At the branch end of a busbar tee, earth links 14 mm wide and 3 mm thick join the housing to the next section, and this part is the seat between one link and the side plate's 4 mm aluminium shelf. Look square onto the shelf with the plate's open end to the left: the shelf's free edge is at the bottom, and a flange stands 26.2 mm above that edge, with a 3 mm wide bead 8 mm off the shelf. Two M5 studs stand 8.2 mm from the free edge, 22 and 62 mm from the plate's end; they are pressed in from beneath on ribbed necks, 5.5 mm over the ribs and 5 mm long, reach 16 mm above the shelf, and must stay put when their nuts are off, as must the seat. Each takes an 11 mm washer, a nut, and then a joint cover's nut. Only the plates' ends may butt. A sponge bulkhead starts 73 mm from the end and should be pressed about 3 mm. Four such seats share 18 kA for 1 s; 1,000 a year.

The link needs a clean, conductive seat on the shelf, and that seat must stay in place when the nuts are off. A ribbed strip, held on the studs' necks, does both. Its section is constant, so it is extruded in 6063-T6, sawn, drilled and tinned; each seat carries 18 / 4 = 4.5 kA.

The base is only 1.5 mm thick because stud length is short. Of the 16 mm above the shelf, base, link, 1.2 mm washer and 4.7 mm nut take 10.4, which leaves 5.6 mm of thread for the joint cover's nut. Two ribs, 4 mm high overall, give the thin base its stiffness. The inner one borders a 16 mm flat and guides the 14 mm link: its face is 16 - 8.2 = 7.8 mm from the studs' centres, and a link with its holes in the middle needs 7 mm, which leaves 0.8 mm of room. That is why the groove between the ribs is only 2 mm wide: with 3 mm, the face would stand at 6.8 mm and foul the link by 0.2 mm.

The shelf holds the studs, by the first 4 mm of their ribbed necks. The last 1 mm bites in the strip's 5.1 mm holes, so the strip stays too when the nuts are off.

The strip is 22 mm wide and 75 mm long. It starts 1 mm short of the plate's end, so it never butts, and runs 3 mm into the sponge. That puts the holes 21 mm from one end and 14 mm from the other. With the ribs on one side, the part therefore has a hand.

CAD program (build123d, mm):

```python
"""Opposite earth bracket.

Drawn about the strip's middle, its underside on the shelf at z = 0, the plate's end at -x and the shelf's free edge
at -y. The functions draw the other hand, with the plate's end at +x; the last step mirrors it.
BRANCH_ARM, BRANCH_END and BRANCH_COVER_END count from the tee's centre; BOLT_Y, SHELF_EDGE and BRACKET_Y count from
the branch's middle.
"""

from build123d import *

BRANCH_ARM = 380
OVERHANG = 28  # of the bars beyond the side plates
BRANCH_END = BRANCH_ARM - OVERHANG
WALL = 3
DIE_RADIUS = 0.4
BOLT_Y = 69
HEAD_SLOT = 10.4  # under the shelf; takes the studs' heads and the steel horn on which they are pressed in
SHELF_EDGE = BOLT_Y - HEAD_SLOT / 2 - WALL
BRANCH_COVER_END = 279
TAIL_SQUEEZE = 3  # of the sponge by the strip's tail: a quarter of its 12 mm
BRACKET_WIDTH = 22
BRACKET_THICK = 1.5
BRACKET_HEIGHT = 4
BRACKET_RIB = 2  # two of them stiffen it, and the inner one guides the link
BRACKET_GROOVE = 2  # with 3, the inner rib would foul the link
STUDS_BACK = (22, 62)  # from the side plate's end
BRACKET_SHORT = 1  # of that end, so that only the side plates butt
BRANCH_BRACKET = BRANCH_END - BRANCH_COVER_END - BRACKET_SHORT + TAIL_SQUEEZE
BRACKET_Y = SHELF_EDGE + BRACKET_WIDTH / 2
STUD_HOLE = 5.1


def bracket_outline():
    edge = BRACKET_WIDTH / 2
    groove = edge - BRACKET_RIB - BRACKET_GROOVE
    return [(-edge, 0), (edge, 0), (edge, BRACKET_HEIGHT), (edge - BRACKET_RIB, BRACKET_HEIGHT),
            (edge - BRACKET_RIB, BRACKET_THICK), (groove, BRACKET_THICK), (groove, BRACKET_HEIGHT),
            (groove - BRACKET_RIB, BRACKET_HEIGHT), (groove - BRACKET_RIB, BRACKET_THICK), (-edge, BRACKET_THICK)]


def die(outline):
    """An extrusion's section, its corners rounded."""
    with BuildSketch(mode=Mode.PRIVATE) as section:
        Polygon(*outline, align=None)
        fillet(section.vertices(), DIE_RADIUS)
    return section.sketch


def profile(section, start, end):
    """A sawn length of an aluminium extrusion, along x."""
    with BuildPart(mode=Mode.PRIVATE) as length:
        extrude(Plane.YZ.offset(start) * section, end - start, dir=(1, 0, 0))
    return length.part


def bracket_holes(length):
    return [(length / 2 + BRACKET_SHORT - back, BOLT_Y - BRACKET_Y) for back in STUDS_BACK]


def earth_bracket(length):
    with BuildPart() as bracket:
        add(profile(die(bracket_outline()), -length / 2, length / 2))
        with Locations(*bracket_holes(length)):
            Hole(STUD_HOLE / 2)
    return bracket.part


def make_branch_earth_bracket():
    return earth_bracket(BRANCH_BRACKET)


with BuildPart() as bracket:
    add(make_branch_earth_bracket())
    mirror(about=Plane.YZ, mode=Mode.REPLACE)

result = bracket.part
```
